Design the outer sleeve of a thumb actuator. A latex tube, 7.2 mm outside, swells inside it at 200 kPa. The sleeve must stop the swelling, let the tube lengthen, and so bend the thumb by 65° with at least 0.25 N m.

Datum: underside of the actuator at its rear anchor, x toward the fingertip, z up. The front anchor is at x = 88. The tube's middle lies at z = 9.5. A tape that does not stretch, 16 mm wide, has its top at z = 5, and the sleeve is sewn to it at y = ±7. A lower cloth hangs under the tape down to z = 0. The thumb's first bone lies below x = 41 to 74, and the fingertip's cap, 16 mm wide, from x = 74 on.

Empty, the actuator must slide through a loop 18 mm wide inside. The loop is a light elastic, which gives a third to make room for the swelling. 400 a year.

The sleeve needs to be firm round the tube and soft along it, so it is a knit that stretches lengthwise only. At 65° the chamber grows by 8.4 mm x 1.13 rad = 9.5 mm, about 14% of the free tube.

Torque wants a wide pocket and the loop wants a narrow one. A pleat on each side settles that. Empty, the sleeve is 17 mm wide and 14.5 mm high. Filled, the pleats open into a round pocket of 17.9 mm bore. That gives 0.2 x 252 = 50 N of thrust and about 0.38 N m with the thumb straight, after the rubber's pull. Each seam then carries 1.8 N/mm.

Below the seams the cloth runs on as skirts that cover the lower cloth. They hang 6 mm below the underside from x = 41 to 74, where they saddle the first bone, and 3.5 mm beside the cap, where they are sewn to it. The piece is laser-cut flat, folded and sewn, and the tube is drawn in afterwards.

The model, in OpenSCAD:

```openscad
// Thumb upper cloth. Knit that stretches lengthwise only; it holds the swollen tube. Its skirts saddle the first bone and lap the cap.

$fn = 96;
eps = 0.01;

// Thumb
tip = 68;
flap = [33, 6];  // length, depth
tube = 85;

cloth_t = 0.5;
width = 17;  // of every actuator, and of a cap with the cloth that laps it
cap_length = 35;
cap_lap = 3.5;
balloon_room = 2;
band_t = 0.5;
tube_d = 7.2;
tube_play = 0.9;
band_z = balloon_room + 5 * cloth_t;
tube_z = band_z + band_t + tube_play + tube_d / 2;
top = tube_z + tube_d / 2 + tube_play + cloth_t;
tube_short = 24;  // the actuator is so much longer than the tube: its nose slopes down over the fingertip
crown = 2;  // half of the flat on top
upper_pleat_y = 4.2;
arch_r = width / 2 - cloth_t - crown;
pleat_w = width / 2 - 2 * cloth_t - upper_pleat_y;

// A number is a straight length; a pair is a fold's angle and inner radius.
upper_run = [
    crown,
    [-90, arch_r],
    top - arch_r - band_z - band_t - 6 * cloth_t,
    [-90, cloth_t],
    pleat_w,
    [180, cloth_t],
    pleat_w,
    [-90, cloth_t],
    band_z
];
flange_l = 1.5;

cap_start = tip - cap_length;
root_start = tip - tube_short - tube;
active_length = tube + 2 * flange_l;  // from the root's anchor to the tip's
flap_end = cap_start - root_start;
flap_start = flap_end - flap[0];

// Where the skirts hang lower than the underside: from, to, depth.
skirt_drops = [
    [flap_start, flap_end, flap[1]],
    [flap_end, active_length, cap_lap]
];

function ahead(heading) = [cos(heading), sin(heading)];
function left(heading) = [-sin(heading), cos(heading)];

// Points and headings along a fold, without its first point.
function fold_line(at, heading, angle, radius) =
    let (
        n = ceil($fn * abs(angle) / 360),
        r = sign(angle) * radius,
        centre = at + r * left(heading)
    )
    [for (i = [1:n])
        let (h = heading + angle * i / n)
        [centre - r * left(h), h]];

// Points and headings along the middle line of a cloth, without its first point.
function middle_line(run, at, heading, i = 0) =
    i == len(run) ? [] :
    let (
        step = run[i],
        leg = is_list(step)
            ? fold_line(at, heading, step[0], step[1] + cloth_t / 2)
            : [[at + step * ahead(heading), heading]],
        last = leg[len(leg) - 1]
    )
    concat(leg, middle_line(run, last[0], last[1], i + 1));

// The section of a cloth whose middle line leaves start at the angle heading.
module folded(run, start, heading = 0) {
    line = concat([[start, heading]], middle_line(run, start, heading));
    polygon(concat(
        [for (p = line) p[0] + cloth_t / 2 * left(p[1])],
        [for (i = [len(line) - 1:-1:0]) line[i][0] - cloth_t / 2 * left(line[i][1])]
    ));
}

// Cloth along x, folded alike on both sides; the underside of its middle lies at height.
module sleeve(run, height, length) {
    rotate([90, 0, 90])
        linear_extrude(length)
            for (side = [0, 1])
                mirror([side, 0])
                    folded(run, [0, height + cloth_t / 2]);
}

module skirt() {
    rotate([90, 0, 0])
        linear_extrude(cloth_t)
            for (drop = skirt_drops)
                translate([drop[0], -drop[2]])
                    square([drop[1] - drop[0], drop[2] + eps]);
}

union() {
    sleeve(upper_run, top - cloth_t, active_length);
    for (y = [width / 2, cloth_t - width / 2])
        translate([0, y, 0])
            skirt();
}
```
